The powered swing of a ball launcher runs from a geared stepper to a nylon sector. Needed: the small gear between them, 3,000 a year.

Heights are from the gearbox's front face.
- The shaft is 6 across and 20 long, with a flat 2.5 from its axis from height 5 upward.
- The sector has module 0.8, a 20 degree pressure angle and 96 teeth. It lies between 19.5 and 25.5, with its axis 48 away. The ratio must be 4:1.
- A circuit board's top is at 7.6, with a 9 mm hole round the shaft. A sensor on it rises to 18.4, starting 7 from the shaft's axis.
- Torque peaks at 0.34 N m, reversing, at up to 100 rpm.
- The gear must not slip or creep along the shaft, and must be removable.

A ratio of 4 against 96 teeth means 24 teeth, and the 48 mm centre distance agrees: 0.8 × (96 + 24) / 2. The pitch radius is 9.6, so the teeth carry 0.34 / 0.0096 = 35 N.

Brass turns and hobs cleanly and runs well against nylon. The blank is turned and reamed in one chucking, then hobbed on its bore, so that bore and teeth share an axis.

The sector lies almost wholly beyond the shaft's end, so the gear stands on a hub 9 long that reaches down the shaft. The hub is 12 across, less than the 17.2 root diameter, which lets the hob run out below the teeth and clears the sensor by 1 mm. Its 3 mm wall gives an M3 set screw about five turns, and the screw bears on the shaft's flat. Medium-strength thread locker keeps the reversing torque from working it loose, and still lets it be undone. The bore is 6.02. The teeth are 7 wide against the sector's 6, so small errors in height cost no contact.

The model, in build123d:

```python
"""Pinion. z = 0 is the hub's lower end, which stands 10.3 above the gearbox's front face; the teeth then lie between 19.3 and 26.3."""

import functools
import math
from build123d import *

MODULE = 0.8
PINION_TEETH = 24
BACKLASH = 0.1
PINION_HUB_D = 12
PINION_HUB_L = 9
PINION_FACE = 7
PINION_SCREW = 4
PINION_BORE = 6.02
Y = Vector(0, 1, 0)
Z = Vector(0, 0, 1)
CUT = Mode.SUBTRACT


def tan(angle):
    return math.tan(math.radians(angle))


def polar(r, angle, centre=(0, 0)):
    return centre[0] + r * math.cos(math.radians(angle)), centre[1] + r * math.sin(math.radians(angle))


def peg(d, at, way, length, draft=0):
    """A round boss or core pin, d across where it starts; it narrows by its draft."""
    plane = Plane(origin=at, z_dir=way)
    return Solid.make_cone(d / 2, d / 2 - length * tan(draft), length, plane) if draft else Solid.make_cylinder(d / 2, length, plane)


def drawn(face, plane, depth, draft=0):
    """An outline drawn out from a plane, to either side of it, narrowing by its draft."""
    face = face.faces()[0]
    face = plane * (face if face.normal_at().Z * depth > 0 else -face)
    way = plane.z_dir * depth
    return Solid.extrude_taper(face, way, draft) if draft else Solid.extrude(face, way)


def teeth(count, indices):
    """Edges of involute teeth, from root to root; tooth 0 points along +x."""
    pitch = MODULE * count / 2
    base, root, tip = pitch * math.cos(math.radians(20)), pitch - 1.25 * MODULE, pitch + MODULE
    involute = lambda r: math.degrees(math.tan(a := math.acos(min(base / r, 1))) - a)
    half = lambda r: 90 / count - math.degrees(BACKLASH / 2 / pitch) + involute(pitch) - involute(r)
    low, edges = max(base, root), []
    for k in indices:
        mid = 360 * k / count
        for s in (-1, 1):
            edges.append(Edge.make_three_point_arc(*(polar(r, mid + s * half(r)) for r in (low, (low + tip) / 2, tip))))
            if low > root:
                edges.append(Edge.make_line(polar(root, mid + s * half(low)), polar(low, mid + s * half(low))))
        edges.append(Edge.make_line(polar(tip, mid - half(tip)), polar(tip, mid + half(tip))))
        edges.append(Edge.make_line(polar(root, mid + half(low)), polar(root, mid + 360 / count - half(low))))
    return edges, polar(root, 360 * indices[0] / count - half(low)), polar(root, 360 * (indices[-1] + 1) / count - half(low))


@functools.cache
def make_pinion():
    with BuildPart() as pinion:
        add(peg(PINION_HUB_D, (0, 0, 0), Z, PINION_HUB_L))
        add(drawn(Face(Wire(teeth(PINION_TEETH, range(PINION_TEETH))[0])), Plane.XY.offset(PINION_HUB_L), PINION_FACE))
        Hole(PINION_BORE / 2)
        add(peg(3, (0, 0, PINION_SCREW), Y, PINION_HUB_D), mode=CUT)
    return pinion.part


result = make_pinion()
```
